- Rotor blade of a table-top toy helicopter, also used as a flat strip in other models of the kit.
- Datum: rotor axis. Two blades lie flat on each other and point opposite ways.
- The axle, 7.5 mm across, passes through both at the datum.
- Two oval pins, 8.15 x 7.7 mm, lock them 20 mm either side of it. The pins' springing length is 10 mm; their 8.6 mm heads should sink in by about 0.6 mm.
- Other kit pieces use 8 mm holes on a 10 mm grid.
- Tip radius: no more than 95 mm.
- A child flicks the tip with 1.2 N, sideways. Toy rules ask for safe ends.
- 80,000 a year; up to 60 °C.

Each blade must reach 20 mm past the axis for its second pin. With eleven holes it runs from -25 to 85 mm, inside the 95 mm limit, and the two overlap by five holes.

The strip is 10 mm wide and 3.3 mm thick, so below the sunk head a pair takes 6 mm of the pin's 10 mm. Its ends are full half rounds and its edges have a 0.3 mm radius, for safe handling.

The weakest place under a flick is the outer pin's hole, 20 mm out, since up to that pin one blade bears the whole bending: 1.2 N x 65 mm = 78 N mm on about 24 mm³, or 3.3 MPa. ABS has ample margin.

A two-plate mould makes it without slides. Each hole has a recess 0.6 mm deep at both faces for the pin heads, so either side may lie up. Small three-cornered pockets leave a 1.2 mm web between the holes.

The model, in CadQuery:

```python
"""Blade, drawn about its own middle: the rotor axis is at x = -30, and the tip at x = 55."""

from math import radians, tan
import cadquery as cq

PITCH = 10
HOLE = 8
MOUTH, MOUTH_FLOOR = 8.8, 8.75  # recess for the collars of pins and axles
DRAFT = 0.5
SLOPE = tan(radians(0.8))  # holes narrow from each mouth
BLADE_HOLES = 11
STRIP, STRIP_EDGE, STRIP_MOUTH = 3.3, 0.3, 0.6
CORING_WIDTH, CORING_FROM, CORING_TO = 2.6, 1.9, 4  # three-cornered pockets between the holes
CORING_WEB = 1.2


def row(count):
    """Places on the kit's pitch, about 0."""
    return [(k - (count - 1) / 2) * PITCH for k in range(count)]


def both_ways(profile):
    """A profile and its mirror image about height 0."""
    return profile + [(r, -z) for r, z in reversed(profile) if z]


def kit_holes(places, height, recess):
    """Through holes with a recess at both mouths."""
    r, face = HOLE / 2, height / 2
    mouth = [(r - SLOPE * recess, face - recess), (MOUTH_FLOOR / 2, face - recess), (MOUTH / 2, face)]
    hole = (
        cq.Workplane("XZ")
        .polyline(both_ways([(r - SLOPE * face, 0), *mouth, (0, face)]))
        .close()
        .revolve(360, (0, 0), (0, 1))
    )
    return cq.Workplane("XY").pushPoints(places).eachpoint(lambda loc: hole.val().moved(loc))


def corings(places, height):
    """A three-cornered pocket at both sides of the web between two holes, from both faces."""
    pockets = (
        cq.Workplane("XY", origin=(0, 0, -height / 2))
        .polyline([(0, CORING_FROM), (CORING_WIDTH / 2, CORING_TO), (-CORING_WIDTH / 2, CORING_TO)])
        .close()
        .extrude((height - CORING_WEB) / 2, taper=DRAFT)
        .mirror("XY", union=True)
        .mirror("XZ", union=True)
    )
    return cq.Workplane("XY").pushPoints(places).eachpoint(lambda loc: pockets.val().moved(loc))


holes = BLADE_HOLES

strip = (
    cq.Workplane("XY")
    .slot2D(holes * PITCH, PITCH)
    .extrude(STRIP / 2, both=True)
    .faces("|Z")
    .edges()
    .fillet(STRIP_EDGE)
    .cut(kit_holes([(x, 0) for x in row(holes)], STRIP, STRIP_MOUTH))
    .cut(corings([(x, 0) for x in row(holes - 1)], STRIP))
)

result = strip
```
